- Purpose: hold a disc brake caliper at the front of a manipulator's elbow bracket, so that it can grip a disc that turns below.
- Datum: the elbow's vertical axis and the bracket's underside.
- Bracket: an upright steel plate, 124 mm wide, its front face 85 mm from the axis, from 10 to 125 mm up. The part is welded to it.
- Caliper: it hangs from a foot 36 mm deep and 70 mm wide, with two M12 threads 174 mm from the axis and 23 mm to each side. With its shim, the foot's top is 23 mm above the datum. In front of the foot stands the caliper's air chamber, 70 mm across: it begins 195 mm from the axis and reaches from 1 to 63 mm up.
- Load: braking pushes the pads sideways with 3.2 kN, 140 mm from the axis and 46 mm below the foot's top.
- The screws go in from above.
- 200 a year, indoors.

Because the pads grip well below the foot, braking mainly twists this part. The twist is 3.2 kN × 52 mm = 166 N·m about the plate's mid-height. In a flat plate 83 mm wide, where the foot begins, 12 mm of thickness gives 46 MPa of shear. At 8 mm it would be 96 MPa, so I take 12 mm S235.

It is a single laser-cut tongue with its underside at the foot's level. At the weld it is 96 mm wide, to spread the twist over the bracket's face. It narrows to 76 mm at the nose, which covers the 70 mm foot with 3 mm to each side. The nose ends level with the foot, 192 mm from the axis and 3 mm short of the air chamber, and its corners are rounded to 8 mm because people pass there.

Two 13.5 mm holes take the M12 screws. The shim sets the caliper's height, so the shelf needs no machining after welding.

The part in FreeCAD (millimetres):

```python
"""Caliper shelf. x = y = 0 is the elbow's axis, and the front points to -x; z = 0 is the shelf's underside, 23 mm above the bracket's."""

import FreeCAD as App
import Part
from FreeCAD import Vector

CLEAR = {5: 5.5, 6: 6.6, 8: 9, 10: 11, 12: 13.5, 16: 18}  # clearance holes, ISO 273 medium except for M16
CALIPER_OUT = 24
CALIPER_PITCH = 46
CALIPER_FOOT = (36, 70)
CHEEK_FRONT = 85
SHELF_T = 12
ELBOW_DISC_D = 300

CALIPER_SCREWS = [Vector(CALIPER_OUT, side * CALIPER_PITCH / 2, 0) for side in (-1, 1)]

CALIPER_BACK, CALIPER_SEAT = CALIPER_OUT + CALIPER_FOOT[0] / 2, CALIPER_FOOT[1] / 2 + 3
ELBOW_CALIPER = App.Placement(Vector(-ELBOW_DISC_D / 2, 0, 0), App.Rotation(Vector(0, 0, 1), 180))

nose, root = -ELBOW_DISC_D / 2 - CALIPER_BACK, CALIPER_SEAT + 10
corners = [(-CHEEK_FRONT, root), (nose, CALIPER_SEAT), (nose, -CALIPER_SEAT), (-CHEEK_FRONT, -root)]
outline = Part.makePolygon([Vector(x, y, 0) for x, y in corners + corners[:1]])
shelf = Part.Face(outline).extrude(Vector(0, 0, SHELF_T))

# the upright edges at the nose
nose_edges = [
    e for e in shelf.Edges
    if abs(e.CenterOfMass.x - nose) < 0.01 and abs(e.CenterOfMass.z - SHELF_T / 2) < 0.01
]
shelf = shelf.makeFillet(8, nose_edges)

for spot in CALIPER_SCREWS:
    shelf = shelf.cut(Part.makeCylinder(CLEAR[12] / 2, SHELF_T, ELBOW_CALIPER.multVec(spot)))

result = shelf
Part.show(result)
```
